- Job: keep rain and dust out between the open end of a hollow aluminium body and the plastic cap screwed over it.
- Datum: x from the centre plane, z above the floor.
- Body end: side walls 3.5 thick, outside at x = ±58; floor z 44–48; roof z 163–168. Hollow wings above z 154 reach x = ±100. A T-slot at z 116 runs in from each side, in a rib that reaches x = ±40.5 and z 105.2–126.8. Wings and these slots must be closed too. Two lower T-slots, at z 37, stay outside the cap, but their hollows reach up to z 44.3 between x = ±44 and ±55.
- Cap rim: foot at z 43, sides at x = ±58, wing undersides at z 153, tops on R81 about (±44, 102), tips at x = ±101. It is a wall 2.5 thick, thicker only at the screws, at two finger scallops and at the deck channel, where a bridge with drain slots closes the cap between x = ±44 from z 165 to 180; inside it the cap is hollow.
- Four cap feet, 8.4 across, at (±53, 162) and (±52, 50), hold cap and body 2 mm apart.
- The deck channel, |x| < 41 above z 168, stays open. Under its lips, up to z 176.6, it widens to x = ±50.3; the cap is hollow behind these undercuts, so they must be closed.
- 2,000 a year.

The feet fix the gap at 2 mm, so I take closed-cell foam 3 mm thick: under the cap's rim it is squeezed by a third however hard the screws are driven. It is self-adhesive and stays on the body when the cap comes off. A steel-rule die cuts it in one piece, with no joints to leak.

The outside follows the cap's rim. Inside, the foam covers each side wall from x = 53 to 58, which leaves 1.5 mm over the wall's inner face for placing by hand. Floor and roof get strips 6 mm high. At the T-slots the edge steps in to x = 40.5 and covers the whole rib, and the wings are covered completely. Above z 168 the foam is cut away between x = ±41 for the deck channel, and closes the undercuts beside it.

Inside the cap's rim nothing presses on the foam. Round most of each T-slot, which is open to the rain, the adhesive alone seals, on rib walls 3.5 mm wide. At the channel's undercuts it does so too, and the ends of the cap's bridge, out to x = ±44, press on foam that has no metal behind it over a height of 8.6 mm and gives way: rain may creep in between foam and cap, which a hose test must settle. The body's end must be deburred and degreased, and the foam pressed down firmly there.

The four 8.4 mm holes let the feet touch metal, but they have no play: foam that sits askew is pinched under a foot and widens the gap. So it is stuck on over four 8.4 mm pins, which are screwed into the body's M5 holes and then taken out. The foam's holes break into the central opening. Beside the lower ones only 1.8 mm of foam is left outside. Below them 2.8 mm is left, but only 1.5 mm of it rests on metal, over the lower T-slots: the narrowest place of the seal.

The model, in CadQuery:

```python
"""Cap gasket. It is stuck to the end of the body, and also closes the wings and the upper T-slots.

Here y is the height above the floor, which the brief calls z; the foam's thickness runs along z."""

import math
import cadquery as cq

BODY_X = 58
BODY_WALL = 3.5
FLOOR_Z = 44
FLOOR_T = 4
DECK_Z, CHANNEL_Z, LIP_X = 182, 168, 41
WING_X = 100
WING_Z = 154
WING_R = 80
WING_CENTRE = (44, DECK_Z - WING_R)
SLOT_Z = (37, 116)  # T-slots
SLOT_LIP = 3
SLOT_DEEP = 11
SLOT_H = 14.6
CAP_SCREWS = ((53, 162), (52, 50))
FOAM_T = 3
CAP_LOW = 43
CAP_PROUD = 1
CAP_FOOT_D = 8.4  # the feet that set the gasket's squeeze
TRAY_Z = FLOOR_Z + FLOOR_T


def mirrored(points):
    """A closed outline from its right half."""
    return [*points, *[(-x, y) for x, y in reversed(points)]]


def wing_point(x, radius):
    return x, WING_CENTRE[1] + math.sqrt(radius**2 - (x - WING_CENTRE[0]) ** 2)


def cap_blank():
    """The cap seen from the front, as thick as the foam."""
    radius, under = WING_R + CAP_PROUD, WING_Z - CAP_PROUD
    crown, tip = wing_point(WING_CENTRE[0], radius), wing_point(WING_X + CAP_PROUD, radius)
    middle = wing_point((crown[0] + tip[0]) / 2, radius)
    return (
        cq.Workplane("XY")
        .moveTo(*crown)
        .threePointArc(middle, tip)
        .polyline(mirrored([(tip[0], under), (BODY_X, under), (BODY_X, CAP_LOW)]), includeCurrent=True)
        .lineTo(-tip[0], tip[1])
        .threePointArc((-middle[0], middle[1]), (-crown[0], crown[1]))
        .close()
        .extrude(FOAM_T)
        .edges("|Z").edges("<Y").fillet(7)
        .edges("|Z").edges("<X or >X").fillet(2.5)
        .edges("|Z")
        .filter(lambda e: abs(e.Center().y - under) < 0.01 and abs(e.Center().x) < BODY_X + 0.01)
        .fillet(2)
    )


rib_x, wall_x = BODY_X - SLOT_LIP - SLOT_DEEP - BODY_WALL, BODY_X - BODY_WALL - 1.5
(upper_x, upper_z), (lower_x, lower_z) = CAP_SCREWS
rib_low, rib_high = (SLOT_Z[1] + s * (SLOT_H / 2 + BODY_WALL) for s in (-1, 1))

channel = cq.Workplane("XY", origin=(0, CHANNEL_Z, 0)).box(
    2 * LIP_X, DECK_Z - WING_Z, FOAM_T, centered=(True, False, False)
)
opening = (
    cq.Workplane("XY")
    .polyline(mirrored([
        (upper_x - 2, upper_z), (wall_x, upper_z - 2), (wall_x, rib_high), (rib_x, rib_high),
        (rib_x, rib_low), (wall_x, rib_low), (wall_x, lower_z), (lower_x, TRAY_Z + 1),
    ]))
    .close()
    .extrude(FOAM_T)
)
feet = (
    cq.Workplane("XY")
    .pushPoints([(s * x, z) for x, z in CAP_SCREWS for s in (1, -1)])
    .circle(CAP_FOOT_D / 2)
    .extrude(FOAM_T)
)

result = cap_blank().cut(channel).cut(opening).cut(feet)
```
